Job: carry a servo motor's torque to the large gear that turns a robot's base axis.

All distances run from the motor's mounting face, along its shaft.
- Shaft: 19 mm, shoulder at 6 mm, end at 55 mm, with a 6 mm key standing 2.2 mm proud and an M6 thread 18 mm deep in the end.
- Driven gear: 76 teeth, module 2, 20° spur, toothed from 62 to 82 mm. The shafts are 96 mm apart.
- Motor and part go in together through a 50 mm bore.
- A plate lies at 86 mm; nothing may touch it.
- Torque 4.8 N m continuous, 14.4 N m peak, reversing, up to 2,500 rpm, in grease.
- 60 a year.

A 96 mm centre distance at module 2 leaves 20 teeth for this gear: 2 x 96 / 2 − 76. Its 44 mm tip diameter passes the 50 mm bore.

The teeth lie beyond the shaft's end, so the gear has a long 32 mm hub. It is 77 mm long in all and seats against the shaft's shoulder. A screw and washer in the shaft's end draw it there. They sit in a recess 25 mm wide and 9 mm deep, so nothing stands out towards the plate 3 mm away.

The teeth are 22 mm wide, 1 mm more than the mating gear at each side. Peak tooth force is 14.4 / 0.020 = 720 N, and bending is 720 / (20 x 2 x 0.32) = 56 MPa. Contact and reversing wear matter more, so the 42CrMo4 is hardened at the teeth. The bore is ground to run true. At the keyway's corners, 3.5 mm of hub remains.

CAD program (build123d, mm):

```python
"""J1 pinion, for the robot's base axis. z = 0 is its toothed end, 83 mm from the motor's mounting face, and z rises towards the motor."""

import math
from collections import namedtuple
from build123d import *

LEAD = 0.6  # lead-in chamfer
CUT = Mode.SUBTRACT


def top(z, x=0, y=0):
    return Plane((x, y, z), (1, 0, 0), (0, 0, 1))


def polar(r, angle):
    return r * math.cos(math.radians(angle)), r * math.sin(math.radians(angle))


CENTRE = [(0, 0)]


def outline(points, r=0):
    """A polygon; a third number at a corner is its own radius."""
    with BuildSketch() as sketch:
        Polygon(*[p[:2] for p in points], align=None)
        for p in points:
            if radius := p[2] if len(p) > 2 else r:
                fillet(sketch.vertices().sort_by_distance((*p[:2], 0))[0], radius)
    face = sketch.sketch.face()
    return face if face.normal_at().Z > 0 else -face


def rect(x0, x1, y0, y1, r=0):
    return outline([(x0, y0), (x1, y0), (x1, y1), (x0, y1)], r)


def discs(d, spots=CENTRE):
    with BuildSketch() as sketch:
        with Locations(*spots):
            Circle(d / 2)
    return sketch.sketch


def stepped(outside, inside=(), lead=LEAD):
    """Half section of a turned piece from (diameter, z) corners, outside and inside, both with z rising. Square outer corners get the lead-in."""
    inside = inside or [(0, outside[0][1]), (0, outside[-1][1])]
    points, section = [Vector(d / 2, z) for d, z in [*outside, *reversed(inside)]], []
    for before, p, after in zip(points[-1:] + points, points, points[1:] + points[:1]):
        a, b = p - before, after - p
        if lead and p.X and a.cross(b).Z > 0 and abs(a.dot(b)) < 1e-6 and min(a.length, b.length) > 2.4 * lead:
            section += [p - a.normalized() * lead, p + b.normalized() * lead]
        else:
            section.append(p)
    return [(p.X, p.Y) for p in section]


def steps(start, *lands):
    """The corners of cylinders in a row: from z = start, each (diameter, z of its end)."""
    return [corner for (d, end), begin in zip(lands, [start] + [z for _, z in lands]) for corner in ((d, begin), (d, end))]


def pad(sketch, face, length, mode=Mode.ADD, taper=0, both=False):
    return extrude(face * sketch, length, dir=face.z_dir, taper=taper, both=both, mode=mode)


def spin(section, face=Plane.XY, mode=Mode.ADD):
    return revolve(face.location * (Plane.XZ * outline(section)), Axis(face.origin, face.z_dir), mode=mode)


Servo = namedtuple("Servo", "frame flange pilot spigot circle screw shaft shoulder reach key stator brake encoder")
SERVO_1500 = Servo(100, 10, 95, 3, 115, 8, 19, 6, 55, 6, 145, 190, 228)  # the motor
KEYWAY = 2.6


def keyed_bore(s):
    return discs(s.shaft) + rect(0, s.shaft / 2 + KEYWAY, -s.key / 2, s.key / 2)


J1_INPUT_TOP = 93
BASE_TOP = 175
MODULE = 2
PINION_TEETH = 20
BACKLASH = 0.08
J1_MOTOR_FACE = 350
GEAR_FOOT, GEAR_WIDE = BASE_TOP + J1_INPUT_TOP, 20
PINION_WIDE, PINION_RECESS = GEAR_WIDE + 2, 9
PINION_LENGTH = J1_MOTOR_FACE - SERVO_1500.shoulder - GEAR_FOOT + 1
PINION_BLANK = stepped(steps(0, (MODULE * (PINION_TEETH + 2), PINION_WIDE), (32, PINION_LENGTH)), steps(0, (25, PINION_RECESS), (SERVO_1500.shaft, PINION_LENGTH)))


def tooth_gaps(teeth):
    """The involute gaps of a 20 degree spur gear that has a tooth on +x."""
    pitch = MODULE * teeth / 2
    base, root, tip = pitch * math.cos(math.radians(20)), pitch - 1.25 * MODULE, pitch + 1.1 * MODULE

    def roll(r):
        a = math.acos(min(base / r, 1))
        return math.tan(a) - a

    low = max(base, root)
    flank = [(r, math.degrees((math.pi * MODULE / 2 + BACKLASH) / (2 * pitch) + roll(r) - roll(pitch))) for r in (low + (tip - low) * k / 5 for k in range(6))]
    left, right = [polar(r, a) for r, a in flank], [polar(r, -a) for r, a in flank]
    floor = [polar(root, flank[0][1]), polar(root, -flank[0][1])] if base > root else []
    with BuildSketch() as gap:
        with BuildLine():
            Spline(*left)
            Polyline(left[-1], (tip + 1, 0), right[-1])
            Spline(*right)
            Polyline(left[0], *floor, right[0])
        make_face()
    return Sketch([Rot(0, 0, (k + 0.5) * 360 / teeth) * gap.face() for k in range(teeth)])


with BuildPart() as pinion:
    spin(PINION_BLANK)
    pad(tooth_gaps(PINION_TEETH), top(0), PINION_WIDE, CUT)
    pad(keyed_bore(SERVO_1500), top(0), PINION_LENGTH, CUT)

result = pinion.part
```
